The left flank of a workshop heater needs a label for its printed markings, 4,000 a year, that survives oil, wiping and 40 °C. It lies on a sunk field 29.5 mm high, curved about a vertical axis at 390 mm radius. Measured from the axis of the probe socket toward the rear, the socket's pocket ends at 12 mm and the air vents begin at 109 mm; from 41 mm to 14 mm the field narrows between two sloping cheeks, from 29.5 to 25 mm high, and at 36 mm it is 28.7 mm high.

The label should use the free field without covering a vent or riding up on a cheek, where its edge would lift. It is 28.4 mm high and 92 mm long round the curve. That leaves about 0.5 mm above and below where the field is straight, about 4 mm to the vents and 2.5 mm to the socket's pocket. Toward the socket it narrows to 23.8 mm to follow the cheeks. The narrowing begins where the cheeks do, 41 mm from the socket's axis, and leaves about 0.5 mm all along them. A label that kept its full height up to 36 mm would have only (28.7 - 28.4) / 2 = 0.15 mm to each cheek there: less than a label laid by hand can stray, so its edge could ride up.

Polyester film resists oil and wiping. At 0.2 mm thick it is strained by only 0.2 / (2 x 390) = 0.03 % when bent to the flank, so it has little tendency to spring off. It can therefore be cut flat on a steel-rule die, a cheap tool for 4,000 a year, and needs no forming.

The part in build123d (millimetres):

```python
"""Side label. The origin is on the probe socket's axis, at the field's surface. x runs toward the front, so the label lies at negative x; y is up and z outward."""

import math
from functools import cache
from build123d import *

FLANK_R = 390
BAND_H = 17.5
SOCKET_ANGLE = 39.3
NARROW_FROM = -41  # where the field's cheeks begin
LABEL_FROM, LABEL_TO, LABEL_H, LABEL_END_H, LABEL_T = 23.7, 37.2, 14.2, 11.9, 0.2


def sin(angle):
    return math.sin(math.radians(angle))


def cos(angle):
    return math.cos(math.radians(angle))


PANEL_AXIS = Axis((0, 0, -FLANK_R), (0, 1, 0))  # the flank's axis, seen from a panel


def panel_x(angle):
    return FLANK_R * sin(angle - SOCKET_ANGLE)


def along_flank(points, start, end):
    """A section (radius about the flank's axis, height), swept from one flank angle to another."""
    turn = start - SOCKET_ANGLE
    with BuildPart() as strip:
        with BuildSketch(Plane(PANEL_AXIS.position, (sin(turn), 0, cos(turn)), (-cos(turn), 0, sin(turn)))):
            with BuildLine():
                Polyline(*points, close=True)
            make_face()
        revolve(axis=PANEL_AXIS, revolution_arc=end - start)
    return strip.part


def flank_bar(inner, outer, inner_h, outer_h, start, end):
    """A curved bar between two radii, with a half height at each."""
    return along_flank([(inner, -inner_h), (outer, -outer_h), (outer, outer_h), (inner, inner_h)], start, end)


@cache
def make_side_label():
    with BuildPart() as label:
        add(flank_bar(FLANK_R, FLANK_R + LABEL_T, LABEL_H, LABEL_H, LABEL_FROM, LABEL_TO))
        with BuildSketch():  # it narrows between the field's cheeks
            Polygon((NARROW_FROM, LABEL_H), (panel_x(LABEL_TO) + 0.1, LABEL_END_H), (panel_x(LABEL_TO) + 0.1, BAND_H), (NARROW_FROM, BAND_H), align=None)
            mirror(about=Plane.XZ)
        extrude(amount=5, both=True, mode=Mode.SUBTRACT)
    return label.part


result = make_side_label()
```
